The saddle joins a work table to its guides and ball screw, with a fixed dust cover running between the two. Heights are from the rails' seat, the rest from the middle of the four guide blocks.

- Guide blocks: centres ±37 mm along and ±29 across, tops at 13. Each has M3 threads 3.5 mm deep, 15 along by 20 across.
- Ball nut housing, also topped at 13: M4 threads at −13 and +3 along, ±17 across.
- Sensor flag under the saddle: M3 at −48.5 and −39.5 along, 4 across.
- Cover: 118 mm wide, sides down to 28, top at 42. It passes right through.
- Table underside at 46, M5 screws at ±30 along, ±66.5 across.
- Deck at 11. Buffers limit the length to ±60.
- Carries 10 kg at 5 m/s². 300 a year.

The cover has to pass between guides and table, so the saddle is a plate with two upstanding ears. Milling it from one piece of 6061 lets the table's seats be cut parallel to the seats for the guide blocks, with no joint between them.

The plate is 110 × 144 mm and 12 mm thick, from 13 to 25. That leaves 2 mm over the deck and 3 mm under the cover's sides. The ears start 61 mm from the middle, 2 mm clear of the cover, and are 11 mm thick and 80 mm long. They rise to 46, which puts the table 4 mm over the cover.

The screws into the guide blocks and the nut housing go in from above, with sunk heads so that nothing touches the cover. Over the guide blocks the counterbores leave 5 mm of metal: an M3 × 8 screw then enters 3 mm of the 3.5 mm thread and can't bottom. The ears have M5 threads 10 mm deep. At ±55 along, the ends meet the buffers squarely. The saddle is anodised.

CAD program (FreeCAD, mm):

```python
"""Y saddle."""

import FreeCAD as App
import Part
from FreeCAD import Vector


def both(value):
    return (-value, value)


def grid(xs, ys, zs):
    """All points with one of the given values in each coordinate."""
    xs, ys, zs = (v if isinstance(v, tuple) else (v,) for v in (xs, ys, zs))
    return [(x, y, z) for x in xs for y in ys for z in zs]


PITCH = {3: 0.5, 4: 0.7, 5: 0.8, 6: 1, 8: 1.25}
CLEAR = {3: 3.4, 4: 4.5, 5: 5.5, 6: 6.6, 8: 9}
BORE = {3: 6, 4: 8, 5: 9, 6: 11}
Y_SEAT_Z = 149
RAIL_Y, BLOCK_X = 29, 37
RAIL = dict(top=13, holes=(15, 20), grip=5)


def block_holes(rail, z):
    return [
        (x + u, y + v, z) for x, y, _ in grid(both(BLOCK_X), both(RAIL_Y), 0) for u, v, _ in grid(both(rail["holes"][0] / 2), both(rail["holes"][1] / 2), 0)
    ]


HOUSING_HOLES = ((-13, 3), both(17))
HOUSING_GRIP = 4.8  # metal under the heads of its screws
FLAG_X = 44
FLAG_HOLES = (both(4.5), 4)
SLIDE_HALF = 55
SADDLE_HALF, SADDLE_TOP, LEG_IN, LEG_HALF = 72, 25, 61, 40
TABLE_T = 10
TABLE_Z = 205
LEG_TOP = TABLE_Z - TABLE_T - Y_SEAT_Z
TABLE_SCREWS = (both(66.5), both(30))


def shifted(points, x=0, y=0, z=0):
    return [(p[0] + x, p[1] + y, p[2] + z) for p in points]


def block(xs, ys, zs):
    size = [max(v) - min(v) for v in (xs, ys, zs)]
    return Part.makeBox(*size, Vector(min(xs), min(ys), min(zs)))


def drill(shape, points, d, depth):
    return shape.cut([Part.makeCylinder(d / 2, depth, Vector(x, y, z - depth)) for x, y, z in points])


def tap(shape, points, d, depth):
    """A blind thread; its core hole goes three pitches deeper."""
    shape = drill(shape, points, d, depth)
    return drill(shape, points, round(d - PITCH[d] + 0.01, 1), depth + 3 * PITCH[d])


def counterbore(shape, points, d, sink, depth):
    shape = drill(shape, points, BORE[d], sink)
    return drill(shape, points, CLEAR[d], depth)


def flat(xs, ys, t, radius, z=0):
    """A plate with rounded corners, standing on the plane."""
    plate = block(xs, ys, (z, z + t))
    corners = [e for e in plate.Edges if abs(e.Vertexes[0].Z - e.Vertexes[-1].Z) > t / 2]
    return plate.makeFillet(radius, corners)


def slide_holes(shape, rail, top, flag_x):
    """The holes of a slide for its four blocks, its nut housing and its flag."""
    t = top - rail["top"]
    shape = counterbore(shape, block_holes(rail, top), 3, t - rail["grip"], t)
    shape = counterbore(shape, grid(*HOUSING_HOLES, top), 4, t - HOUSING_GRIP, t)
    return drill(shape, shifted(grid(*FLAG_HOLES, top), flag_x), 3, t)


saddle = flat(both(SLIDE_HALF), both(SADDLE_HALF), SADDLE_TOP - RAIL["top"], 2, RAIL["top"])
for side in both(1):
    saddle = saddle.fuse(block(both(LEG_HALF), (side * LEG_IN, side * SADDLE_HALF), (SADDLE_TOP, LEG_TOP)))
saddle = saddle.removeSplitter()
saddle = slide_holes(saddle, RAIL, SADDLE_TOP, -FLAG_X)
saddle = tap(saddle, grid(*TABLE_SCREWS[::-1], LEG_TOP), 5, 10)

result = saddle
Part.show(result)
```
